Slung under a small quadcopter, this piece carries a warm video unit of 32.5 x 30.5 x 14.5 mm, under 40 g, on M1.6 screws set on a 25.5 mm square. The unit sits at the craft's centre, turned 45 degrees, and its sides need air and access to a card slot and a USB socket. The datum is the centre, at the lower edge of four guard rings. Four M2 screws at 25.5 mm out on both axes pass through metal spacers, 3 mm across and 11 mm long, with flanges of 5.5 x 0.6 mm at the datum's height; the 3.8 mm screw heads lie below. Propeller air leaves the rings through 53 mm bores centred at x and y = ±33.5 mm and should not be blocked. 2,000 are needed a year.

The unit runs warm, so I print in ASA, which holds its shape in heat. The outline is a four-pointed star that fills the space between the air streams. At the top its sides stay 0.3 mm outside the bores, and they draw further back toward the floor. Printed floor down, these walls flare gently and need no support.

The bay is 33 x 31 mm, a quarter of a millimetre clear on each side. Its floor is 1.6 mm thick, with a 28 mm vent and four 2 mm screw holes. Windows 11 mm wide open all four sides. The other walls are 1.4 mm, but thin to 1.1 mm at floor level at the two ends of the bay's length. In the lowest 0.4 mm above the floor the bay's corners are rounded to only 0.5 mm, which a unit with square corners clears by 0.15 mm; it would foul a 2 mm radius by 0.5 mm.

Each point of the star holds a 5.2 mm post, 10.4 mm tall, which ends under the flange of the spacer inside it. The spacer takes the screw's clamp, and the head overlaps the post by 0.3 mm all round to hold the cradle up.

CAD program (build123d, mm):

```python
"""Video cradle, floor down. z = 0 is the lower face of the M2 screw heads, 13 mm below the datum."""

from functools import cache
from math import sqrt
from build123d import *

MOTOR_XY = 33.5  # 95 across the diagonal
POST_R = 25.5  # four M2 screws on the craft's axes
M2_HEAD_H = 2
MOTORS = {"front left": (1, -1), "rear left": (1, 1), "rear right": (-1, 1), "front right": (-1, -1)}
MOTOR_AT = [(sx * MOTOR_XY, sy * MOTOR_XY) for sx, sy in MOTORS.values()]
POSTS = [(POST_R, 0), (-POST_R, 0), (0, -POST_R), (0, POST_R)]
RING_Z = 13
NOTCH_W = 11
FLANGE_D, FLANGE_T = 5.5, 0.6  # the spacer's flange spreads 0.1 N m of an M2 screw to 13 MPa on the guard
SPACER_D = 3
BOARD_PITCH = 25.5  # whoop board pattern, turned 45 degrees
BOARD_SCREW_R = BOARD_PITCH / sqrt(2)
BOARD_SCREWS = [(BOARD_SCREW_R, 0), (-BOARD_SCREW_R, 0), (0, -BOARD_SCREW_R), (0, BOARD_SCREW_R)]
CRADLE_Z, CRADLE_WALL, CRADLE_POST_D = M2_HEAD_H, 1.4, 5.2
CRADLE_ROWS = [(CRADLE_Z, 31.3, 28.4, 2.4), (4, 29.4, 28.5, 3.2), (9, 27.6, 28.5, 3.2), (RING_Z, 26.8, 29.6, 1)]  # z, radius about a motor, reach, corner
BAY_L, BAY_W, BAY_R, BAY_FLOOR = 33, 31, 0.5, 1.6  # for a video unit of 32.5 x 30.5 x 14.5
BAY_VENT_D, BAY_SCREW_D, BAY_WINDOW_Z = 28, 2, 7.6  # its M1.6 screws stand on a 25.5 square
BOARD_TURN = 45
ON_FLOOR = (Align.CENTER, Align.CENTER, Align.MIN)


def level(z):
    return Plane.XY.offset(z)


def cradle_body(rows, wall=0.0):
    """A four-pointed star that fills the room between the rings."""
    with BuildPart() as body:
        for z, radius, reach, corner in rows:
            with BuildSketch(level(z)) as star:
                Rectangle(2 * (reach - wall), 2 * (reach - wall))
                with Locations(*MOTOR_AT):
                    Circle(radius + wall, mode=Mode.SUBTRACT)
                fillet(star.vertices(), max(corner - wall, 0.6))
        loft(ruled=True)
    return body.part


@cache
def make_video_cradle():
    with BuildPart() as cradle:
        add(cradle_body(CRADLE_ROWS))
        add(cradle_body(CRADLE_ROWS[1:], CRADLE_WALL), mode=Mode.SUBTRACT)
        with Locations(*[(x, y, CRADLE_Z) for x, y in POSTS]):
            Cylinder(CRADLE_POST_D / 2, RING_Z - CRADLE_Z, align=ON_FLOOR)
        with BuildSketch(level(CRADLE_Z + BAY_FLOOR)):
            RectangleRounded(BAY_L, BAY_W, BAY_R, rotation=BOARD_TURN)
        extrude(amount=RING_Z, mode=Mode.SUBTRACT)
        with BuildSketch(level(BAY_WINDOW_Z)):  # windows for card slot, USB and air
            with PolarLocations(BAY_L / 2, 4, start_angle=45):
                Rectangle(12, NOTCH_W)
        extrude(amount=RING_Z, mode=Mode.SUBTRACT)
        Hole(BAY_VENT_D / 2)
        with Locations(*BOARD_SCREWS):
            Hole(BAY_SCREW_D / 2)
        with Locations(*[(x, y, RING_Z) for x, y in POSTS]):
            CounterBoreHole(SPACER_D / 2 + 0.1, FLANGE_D / 2 + 0.1, FLANGE_T)
    return cradle.part


result = make_video_cradle()
```
